Each hip and knee drum of the exoskeleton ends in a bare servo board. Design the cap that closes it; one design serves all four, 48 a year.

Heights count outward from the drum's end face. The drum is 120 mm across. Inside it, 1.5 mm below that face, lies an end shield 4.5 mm thick with four through holes on an 85 mm circle at 45°, leading to M3 threads 8 mm deep in the housing. The board is 76 mm across, with two flats 50 mm apart that lie midway between the holes, its top 6.6 mm above the face, and its plugs and leads need another 8 mm. These caps are the widest points of a machine that has to pass doors, so stay within 25 mm of the face. Expect knocks from door frames, and hands and sleeves brushing past.

Board and plugs reach 14.6 mm, and 25 mm is the limit. The cap stands 21 mm proud, with a sloping shoulder and rounded edges so that a door frame glances off.

- It is printed in PA12 powder and painted. 48 a year is too few for a mould, and printing lets the posts be part of the shell.
- The outer wall is 2.4 mm thick and the crown's edge 2.7 mm, with a shallow dish in the middle where 1.5 mm is left. The sloping shoulder grows from 1.8 mm at the crown to 2.3 mm at the wall.
- Over the board's edge the inner face is still about 15.7 mm above the drum's end.
- Four 9 mm posts run down to the end shield. They take the screws' clamping force and any knock, so the rim needn't touch: it stops 0.2 mm short of the drum.
- The M3 × 25 screw heads sit in 6.5 mm counterbores, below the sloping surface, where sleeves can't catch.

CAD program (build123d, mm):

```python
"""Outer cap. Its z axis points into the drum, whose end face lies at z = -39; outward is -z."""

import math
from typing import NamedTuple
from build123d import *

def facing(point, way, x=None):
    """A frame at the point whose z looks that way."""
    return Plane(origin=point, x_dir=x, z_dir=way).location


UP = (0, 0, 1)
DOWN = (0, 0, -1)
HERE = Location()
CUT = Mode.SUBTRACT
APART = Mode.PRIVATE
SKIN = 2.4


def polar(radius, angle):
    return radius * math.cos(math.radians(angle)), radius * math.sin(math.radians(angle))


def outline(*corners):
    """A sketch through corners (u, v), or (u, v, radius) where they are rounded."""
    points, stops = [Vector(*c[:2]) for c in corners], []
    for k, (corner, point) in enumerate(zip(corners, points)):
        radius = corner[2] if len(corner) > 2 else 0
        back, on = (points[k - 1] - point).normalized(), (points[(k + 1) % len(points)] - point).normalized()
        if radius:
            half = math.radians(back.get_angle(on)) / 2
            reach, rise = radius / math.tan(half), radius / math.sin(half) - radius
            stops.append([point + back * reach, point + (back + on).normalized() * rise, point + on * reach])
        else:
            stops.append([point])
    edges = []
    for stop, following in zip(stops, stops[1:] + stops[:1]):
        if len(stop) == 3:
            edges.append(Edge.make_three_point_arc(*stop))
        if (following[0] - stop[-1]).length > 1e-6:
            edges.append(Edge.make_line(stop[-1], following[0]))
    face = Face(Wire(edges))
    return face if face.normal_at().Z > 0 else -face


def disc(d, u=0, v=0):
    return Pos(u, v) * Face(Wire.make_circle(d / 2))


def along_z(sketch, z0, z1, mode=Mode.ADD, at=HERE):
    """Extrudes a sketch drawn in (x, y)."""
    return extrude(at * Pos(0, 0, z0) * sketch, z1 - z0, dir=Plane(at).z_dir, mode=mode)


def revolved(profile, places=(HERE,), mode=Mode.ADD):
    """Revolves a profile of (radius, z) corners about the z axis of each place."""
    body = revolve(Plane.XZ.location * outline(*profile), Axis.Z, mode=APART)
    add([place * body for place in places], mode=mode)


def stepped(z, *steps, bore=0):
    """The profile of a shaft that starts at z; each step is (diameter, the z at which it ends)."""
    profile = [(bore / 2, z)]
    for d, end in steps:
        profile += [(d / 2, z), (d / 2, end)]
        z = end
    return profile + [(bore / 2, z)]


def circle_of(pcd, angles, z, way=UP):
    return [facing((*polar(pcd / 2, a), z), way) for a in angles]


def turned(profile):
    with BuildPart() as piece:
        revolved(profile)
    return piece.part


CAP, BUTTON, SUNK, TAPPING = "Cap screw", "Button screw", "Countersunk screw", "Tapping screw"
CLEARANCE = {3: 3.4, 3.5: 3.9, 4: 4.5, 5: 5.5, 6: 6.6, 8: 9}
HEAD = {CAP: {3: 5.5, 4: 7, 5: 8.5, 6: 10, 8: 13}, BUTTON: {3: 5.7, 4: 7.6, 5: 9.5, 6: 10.5, 8: 14}, SUNK: {3: 6.72, 4: 8.96, 8: 17.92}, TAPPING: {3.5: 6.6}}


class Screws(NamedTuple):
    """Like screws: each seat lies under a head, with z out of the work; grip is what they pass before their thread."""

    kind: str
    d: float
    length: float
    grip: float
    seats: list

    def moved(self, frame):
        return self._replace(seats=[frame * seat for seat in self.seats])

    def mouths(self):
        return [seat * Pos(0, 0, -self.grip) for seat in self.seats]


def clearance(screws, sunk=0):
    """Their clearance holes, countersunk or, if sunk, counterbored from so far above the seat."""
    r, head = CLEARANCE[screws.d] / 2, HEAD[screws.kind][screws.d] / 2
    if screws.kind == SUNK:
        profile = [(0, -screws.grip), (r, -screws.grip), (r, r - head), (head, 0), (0, 0)]
    else:
        profile = stepped(-screws.grip, (2 * r, 0), *[(math.ceil(4 * head + 2) / 2, sunk)] * bool(sunk))
    revolved(profile, screws.seats, CUT)


SHIELD_PCD = 85
SHIELD_Z = -33
SHIELD_BACK = -37.5
DIAGONALS = (45, 135, 225, 315)
COVER_SCREWS = Screws(CAP, 3, 25, 18, circle_of(SHIELD_PCD, DIAGONALS, SHIELD_Z - 18, DOWN))


def cover_posts(drive, skin):
    """Posts from a cover's skin down to the end shield, with their screw holes."""
    for seat in COVER_SCREWS.seats:
        add(along_z(disc(9, seat.position.X, seat.position.Y), -70, SHIELD_BACK, APART, drive) & skin)
    clearance(COVER_SCREWS.moved(drive), 20)


DRUM_D = 120
DRUM_OUT = -39

with BuildPart() as cap:
    r, foot, crown = DRUM_D / 2, DRUM_OUT - 0.2, -60
    skin = turned([(0, crown + 1.2), (24.5, crown + 1.2), (25.5, crown), (27.5, crown, 5), (r, crown + 10, 5), (r, foot), (0, foot)])
    add(skin)
    revolved([(0, crown + 2.7), (30, crown + 2.7), (r - SKIN, crown + 11.7, 3), (r - SKIN, foot), (0, foot)], mode=CUT)
    cover_posts(HERE, Pos(0, 0, 1.8) * skin)

result = cap.part
```
